- A drone's battery is a soft pouch that slides in from behind. This part carries the pouch, stops it at the right place and lets the owner release it with a thumb.
- Datum: middle of the cell; y rearward, z up.
- Cell: 65 long, 11.5 wide, 6 mm high, with a socket in its rear end. The plug is 6 x 3.2 mm and stands out to y 47. It must come and go while the pack is in place.
- Pocket: 12.1 x 8.1 mm; a 0.1 mm sleeve goes round cell and part.
- Frame stops: two rear faces at y 27.6, x 1.6 to 2.6 each side, z 4.25 to 6.25.
- Frame keeper: a bar across the middle, front face at y 39.5, underside at z 6.25.
- Frame keels: two ribs, x 1.6 to 2.6 each side, whose front ends are the stops. They run back to the keeper with their undersides at z 6.25.
- A head-on knock throws the 10 g pack forward with up to 70 N. Nothing may pull on the cell's tabs.
- A thumb may press with 10 N, also with the plug out.
- 10,000 a year.

A cap glued only to the cell's tail would pull on the tabs in a knock. So this is a closed loop: the cell bears on its nose, and two straps, 5.6 x 0.7 mm, lead back to a block that meets the frame's stops. If the upper strap takes all 70 N, its pull is 18 MPa; the bending from the stops' offset is to be tested. The cell is laid in from the side.

The latch is an arm 1 mm thick and 4.8 mm wide. Its barb stands 1.1 mm deep in front of the keeper, with 0.5 mm of play. About 2 N near the arm's end frees it, at a strain of 1.7%.

A hood over the plug lies 2.2 mm below the arm. The arm lands on it at about 2.3% strain, so a hard thumb cannot bend its root further. The hood is open below for the plug.

PA6 suits the flexing arm. The mould parts down the middle, so straps and barb draw sideways; one slide from behind forms the plug's window and the hood's inside.

The part in CadQuery (millimetres):

```python
"""Cell cap."""

import math
import cadquery as cq

DRAFT = 1
STRUT_DRAFT = 0.6
FLOOR_Z = 0.3
FLOOR_T = 1.1
LEAD_IN = 30
CELL_W = 11.5
CELL_H = 6
CELL_L = 65
CELL_CHAMFER = 0.7
CAP_NOSE, CAP_EDGE, CAP_ROUND = 1.4, 3.2, 1
CAP_TAIL, CAP_PLAY, STRAP_W, STRAP_T, WRAP_T = 1, 0.05, 5.6, 0.7, 0.1
CAP_Y, CAP_H = CELL_L / 2 + CAP_PLAY, CELL_H + 2 * (CAP_PLAY + STRAP_T)
PACK_H = CAP_H + 2 * WRAP_T
PACK_Z = FLOOR_Z + FLOOR_T
CELL_MID = PACK_Z + PACK_H / 2
KEEL_Z = 11.5
STOP_Y = 27.6
KEEPER_Y = 39.5
LATCH_ROOT = 30
LATCH_END = 45
LATCH_W = 4.8
LATCH_T = 1
LATCH_PLAY = 0.3
BARB_W, BARB_H, BARB_PLAY, THUMB_RIBS, THUMB_RIB = 2, 1.4, 0.5, 3, 0.5
GUSSET_Y = 21.5
HOOD_END, HOOD_T, HOOD_EDGE, HOOD_SLANT = 41.5, 1, 1.2, 24  # a hood over the plug is the latch's stop
POWER_PLUG = (6, 18, 3.2)


def slope(height, angle=DRAFT):
    return height * math.tan(math.radians(angle))


LATCH_Z = KEEL_Z - LATCH_PLAY - CELL_MID  # the top of the latch's arm, above the cap's middle
MOUTH_W, MOUTH_H = POWER_PLUG[0] + LATCH_PLAY, POWER_PLUG[2] + LATCH_PLAY


def drafted_block(start, end):
    """A block whose two ends fall back from the middle by the struts' draft."""
    fall = slope(CELL_W, STRUT_DRAFT)
    return (
        cq.Workplane("XY")
        .polyline([
            (0, start), (CELL_W, start + fall), (CELL_W, end - fall),
            (0, end), (-CELL_W, end - fall), (-CELL_W, start + fall),
        ])
        .close()
        .extrude(CAP_H, both=True)
    )


def plug_window(end):
    """The opening for the plug in the cap's tail, which widens rearward under the hood."""
    length = end - (CAP_Y - 1)
    widening = 2 * slope(length, STRUT_DRAFT)
    return (
        cq.Workplane("XZ", origin=(0, end, 0))
        .rect(MOUTH_W + widening, MOUTH_H + widening)
        .extrude(length, taper=STRUT_DRAFT)
    )


def hood():
    """A roof on two slanted cheeks behind the cap's tail. The latch's arm lands on its end once the barb is free; the plug comes and goes from below"""
    start = CAP_Y + CAP_TAIL / 2
    cheeks = (
        cq.Workplane("YZ")
        .polyline([
            (start, -MOUTH_H / 2 - slope(CAP_TAIL / 2, HOOD_SLANT)),
            (HOOD_END, -MOUTH_H / 2 + slope(HOOD_END - CAP_Y - CAP_TAIL, HOOD_SLANT)),
            (HOOD_END, MOUTH_H),
            (start, MOUTH_H),
        ])
        .close()
        .extrude(MOUTH_W, both=True)
    )
    return (
        cq.Workplane("XZ", origin=(0, HOOD_END, 0))
        .rect(MOUTH_W + 2 * HOOD_T, MOUTH_H + 2 * HOOD_T)
        .extrude(HOOD_END - start)
        .edges("|Y")
        .fillet(HOOD_EDGE)
        .intersect(cheeks)
        .intersect(drafted_block(0, HOOD_END))
    )


def make_cell_cap():
    """A closed loop round the cell, which is laid in from the side. In a head-on knock the pouch bears on the nose, and the straps take up to 70 N,
    at 18 MPa, to the block that meets the frame's stops. The barb lies 1.1 deep before the keeper until a thumb presses the arm down on the hood"""
    window, stop, catch = plug_window(LATCH_END), hood(), KEEPER_Y - BARB_PLAY
    under, foot = LATCH_Z - LATCH_T, (CAP_H - STRAP_T) / 2

    body = (
        cq.Workplane("XZ", origin=(0, CAP_Y + CAP_TAIL, 0))
        .rect(CELL_W, CAP_H)
        .extrude(CAP_NOSE + 2 * CAP_Y + CAP_TAIL)
        .edges("|Y")
        .fillet(CAP_EDGE)
        .faces("<Y")
        .edges()
        .fillet(CAP_ROUND)
        .intersect(drafted_block(-CAP_Y - CAP_NOSE + 0.02, CAP_Y + CAP_TAIL))
    )

    cell = (
        cq.Workplane("YZ")
        .placeSketch(
            cq.Sketch()
            .rect(2 * CAP_Y, CELL_H + 2 * CAP_PLAY)
            .vertices()
            .fillet(CELL_CHAMFER / 2)
        )
        .extrude(CELL_W, both=True, taper=-STRUT_DRAFT)
    )
    sides = (
        cq.Workplane("XY")
        .rarray(STRAP_W + CELL_W, 1, 2, 1)
        .box(CELL_W, 2 * CAP_Y, 2 * CAP_H)
        .edges("|Z")
        .fillet(CELL_CHAMFER)
    )

    arm = (
        cq.Workplane("YZ")
        .moveTo(STOP_Y, foot)
        .lineTo(LATCH_ROOT, foot)
        .lineTo(LATCH_ROOT, under - LATCH_T / 2)
        .tangentArcPoint((LATCH_T / 2, LATCH_T / 2))
        .lineTo(LATCH_END, under)
        .lineTo(LATCH_END, LATCH_Z)
        .lineTo(STOP_Y + LATCH_PLAY, LATCH_Z)
        .lineTo(STOP_Y, LATCH_Z - LATCH_PLAY)
        .close()
        .extrude(LATCH_W / 2, both=True)
    )
    ribs = (
        cq.Workplane("YZ")
        .pushPoints([(LATCH_END - (2 * k + 1) * THUMB_RIB, LATCH_Z) for k in range(THUMB_RIBS)])
        .circle(THUMB_RIB * 0.6)
        .extrude(LATCH_W / 2, both=True)
    )

    # The barb, and a gusset that braces the block and runs between the keels
    crest = catch - THUMB_RIB
    barb = (
        cq.Workplane("YZ")
        .polyline([
            (crest - slope(BARB_H, 90 - LEAD_IN), LATCH_Z),
            (catch, LATCH_Z),
            (catch, LATCH_Z + BARB_H),
            (crest, LATCH_Z + BARB_H),
        ])
        .close()
        .extrude(BARB_W / 2, both=True)
    )
    gusset = (
        cq.Workplane("YZ")
        .polyline([(GUSSET_Y, CAP_H / 2), (STOP_Y, CAP_H / 2), (STOP_Y, LATCH_Z - LATCH_PLAY)])
        .close()
        .extrude(BARB_W / 2, both=True)
    )

    return (
        body.cut(cell)
        .cut(sides)
        .union(arm.union(ribs))
        .union(barb)
        .union(gusset)
        .union(stop)
        .cut(window)
    )


result = make_cell_cap()
```
